- Soft sole of a suction pool cleaner: it stands on vinyl liner or tile, lets dirt in, and retains a floor seal above it.
- Datum: foot axis at floor level, x rearward.
- A rigid polypropylene cover sits on it at z = 18. The cover has a throat, 40 × 36 mm, at x = -14, and two slots, 44 × 7, at x = 2, y ±24.2, whose water should sweep the floor.
- At x ±22, y ±40 the cover has cups, 12 mm across, down to z = 13.3, then sleeves, 7.6 mm across, to z = 10.8. Screws with 11 mm washers seat on the sleeves. The heads reach down to z = 7.1 and must be hidden by removable plugs.
- The seal's hub has a 105 mm bore; it must not slip off, yet be stretched over by hand.
- Stones of 15 mm reach the throat from front and rear.
- Load: about 15 N downward, with constant small slides.

A liner wants a soft sole that won't scratch it, and flexible PVC gives that cheaply by injection moulding. Its grip is a drawback, as the sole must slide: twice the friction halves each slide. The compound must be tried on wet liner and tile before its grade is fixed.

The pad is a disc 128 mm across and 2.5 mm thick, its underside 15.5 mm up, so a 15 mm stone fits beneath. Its rim stands 11.5 mm outside the seal's bore, enough to retain it. Ten treads carry the edge. I leave out the two that would stand in the way, and a channel 36 mm wide runs to the throat from both ends.

Two spouts continue the slots down to 5 mm above the floor, so their water sweeps it on the way to the throat.

Each screw sits in a well with an 11.8 mm bore. At the well's floor, a 2.5 mm web lies between the washer's rim and the cover's cup. It is held without carrying the screw's clamping force, which soft PVC would creep away from. A notch beside each well lets a screwdriver in behind the plug. The mould parts at the top face, with the treads in one half.

The part in build123d (millimetres):

```python
"""Foot pad."""

import math
from build123d import *

WALL = 2.5
DRAFT = 1
FIT_DRAFT = 0.6
PLAY = 0.25
BOSS_D = 7.6
SCREW_PITCH_X, SCREW_PITCH_Y = 44, 80
FOOT_SCREWS = [(i * SCREW_PITCH_X / 2, j * SCREW_PITCH_Y / 2) for i, j in ((1, 1), (-1, 1), (-1, -1), (1, -1))]
THROAT, THROAT_X, THROAT_CORNER_R = (40, 36), -14, 6
PORT, PORT_AT, SPOUT_GAP = (44, 7), (2, 24.2), 5  # the cover's slots, and the spouts' height above the floor
PORTS = [(PORT_AT[0], way * PORT_AT[1]) for way in (1, -1)]
PAD_R, TREAD_HEIGHT, TREADS, TREAD_WIDTH, TREAD_SPAN = 64, 15.5, 12, 4.5, (50, 62)
PAD_TOP = TREAD_HEIGHT + WALL
WELL_D, WELL_BORE, WELL_FLOOR, CUP_D = 16.4, 11.8, 10.8, 12
CUP_UNDER = WELL_FLOOR + WALL
PRY_WIDTH = 4
PRY_DEPTH = 5.5


def tan(angle):
    return math.tan(math.radians(angle))


def outline(points, plane=Plane.XZ):
    with BuildSketch(plane) as sketch:
        with BuildLine():
            Polyline(points, close=True)
        make_face()
    return sketch.sketch


def upright(x, y=0):
    """The plane for a turned profile whose axis stands at x, y."""
    return Plane((x, y, 0), (1, 0, 0), (0, -1, 0))


def turned(points, plane=Plane.XZ):
    """A solid of revolution through (radius, height)."""
    with BuildPart() as solid:
        revolve(outline(points, plane), Axis(plane.origin, plane.y_dir))
    return solid.part


def throat(start, end, wall=0):
    """The inlet's bore, or its outside, narrowing from start to end."""
    with BuildPart() as solid:
        with BuildSketch(Plane.XY.offset(start)):
            with Locations((THROAT_X, 0)):
                RectangleRounded(THROAT[0] + 2 * wall, THROAT[1] + 2 * wall, THROAT_CORNER_R + wall)
        extrude(amount=end - start, taper=FIT_DRAFT)
    return solid.part


def well_radius(z):
    return WELL_BORE / 2 - z * tan(FIT_DRAFT)


def pad_hollows():
    """The spouts' bores and the seats of the cover's cups, open at the top."""
    r = CUP_D / 2 + PLAY
    with BuildPart() as hollows:
        with BuildSketch(Plane.XY.offset(PAD_TOP)):
            with Locations(PORTS):
                SlotOverall(*PORT)
        extrude(amount=SPOUT_GAP - PAD_TOP, taper=FIT_DRAFT)
        add([turned([(0, CUP_UNDER), (r, CUP_UNDER), (r + 0.1, PAD_TOP), (0, PAD_TOP)], upright(x, y)) for x, y in FOOT_SCREWS])
    return hollows.part


# a channel 36 wide and 15.5 high leads to the throat from front and back; the spouts beside it turn the slots' water
# onto the floor
with BuildPart() as pad:
    add(turned([(0, TREAD_HEIGHT), (PAD_R - 0.9, TREAD_HEIGHT), (PAD_R, TREAD_HEIGHT + 0.8), (PAD_R, PAD_TOP), (0, PAD_TOP)]))
    with BuildSketch(Plane.XY.offset(TREAD_HEIGHT)):
        with Locations([place for place in PolarLocations(sum(TREAD_SPAN) / 2, TREADS) if abs(place.position.Y) > THROAT[1] / 2]):
            SlotOverall(TREAD_SPAN[1] - TREAD_SPAN[0], TREAD_WIDTH)
    extrude(amount=-TREAD_HEIGHT, taper=DRAFT)
    add([turned([(0, 0), (WELL_D / 2 - TREAD_HEIGHT * tan(FIT_DRAFT), 0), (WELL_D / 2, TREAD_HEIGHT), (0, TREAD_HEIGHT)], upright(x, y))
         for x, y in FOOT_SCREWS])
    with BuildSketch(Plane.XY.offset(TREAD_HEIGHT)):
        with Locations(PORTS):
            SlotOverall(PORT[0] + 2 * WALL, PORT[1] + 2 * WALL)
    extrude(amount=SPOUT_GAP - TREAD_HEIGHT, taper=FIT_DRAFT)
    add([pad_hollows(), throat(TREAD_HEIGHT, PAD_TOP)], mode=Mode.SUBTRACT)
    add([turned([(0, 0), (well_radius(0) + 0.3, 0), (well_radius(0.3), 0.3), (well_radius(WELL_FLOOR), WELL_FLOOR),
                 (BOSS_D / 2 + 0.1, WELL_FLOOR), (BOSS_D / 2 + 0.1, CUP_UNDER), (0, CUP_UNDER)], upright(x, y)) for x, y in FOOT_SCREWS],
        mode=Mode.SUBTRACT)
    # a notch in each well lets a screwdriver in behind the cap
    with BuildSketch():
        with Locations([(x + math.copysign(WELL_D / 2 - 1, x), y) for x, y in FOOT_SCREWS]):
            Rectangle(2 * WALL + 1, PRY_WIDTH)
    extrude(amount=PRY_DEPTH, taper=DRAFT, mode=Mode.SUBTRACT)

result = pad.part
```
